The top frame of a stacker's mast is a 30 mm steel plate that rests on the ends of two posts and must come off for service. Design the block that clamps it down over each post.

From the middle of the post's end: the post is 50 wide and 130 deep, with two M10 threads, 20 mm deep, 55 ahead and 55 behind. The plate has 11 mm holes over them. It reaches 28 mm towards the truck's middle, 78 outwards and 69 to the rear. It is powder-coated.

If the carriage runs into its end stop, it pushes the plate up with 12 kN at each post. A lidar looks out over the block, so nothing may stand more than 80 mm above the plate. Indoors; 400 a year.

Screws straight through a painted 30 mm plate would clamp only three diameters, and lose much of their tension as the powder settles. A block on top lengthens them. Mine is 35 mm high with 11 mm counterbores, which leaves 24 mm under each head. With the plate that makes 54 mm, over five diameters. An M10 x 70 screw then has 16 mm in the post's thread.

The 12 kN is shared by two screws, 6 kN each, well below the tension to which they are tightened.

The block is sawn from 50 x 35 S355 flat bar to 134 mm. It matches the post's width, covers its full depth, and spreads the clamping over the whole end. The 18 mm counterbores sink the 10 mm heads by 1 mm, so nothing protrudes. Drilling and counterboring take one set-up.

CAD program (build123d, mm):

```python
"""End block. z = 0 is its underside, on the plate and 30 mm above the post's end; y runs along the post's depth."""

from build123d import *

SIDES = (-1, 1)
CLEAR = {3: 3.4, 4: 4.5, 5: 5.5, 6: 6.6, 8: 9, 10: 11, 12: 13.5, 16: 17.5}
END_W, END_L, END_H, END_SCREWS, END_BORE, END_SUNK = 50, 134, 35, 110, 18, 11


def box(x0, x1, y0, y1, z0, z1, mode=Mode.ADD):
    with Locations(((x0 + x1) / 2, (y0 + y1) / 2, (z0 + z1) / 2)):
        Box(abs(x1 - x0), abs(y1 - y0), abs(z1 - z0), mode=mode)


with BuildPart() as p:
    box(-END_W / 2, END_W / 2, -END_L / 2, END_L / 2, 0, END_H)
    with Locations(*[(0, s * END_SCREWS / 2, END_H) for s in SIDES]):
        CounterBoreHole(CLEAR[10] / 2, END_BORE / 2, END_SUNK)

result = p.part
```
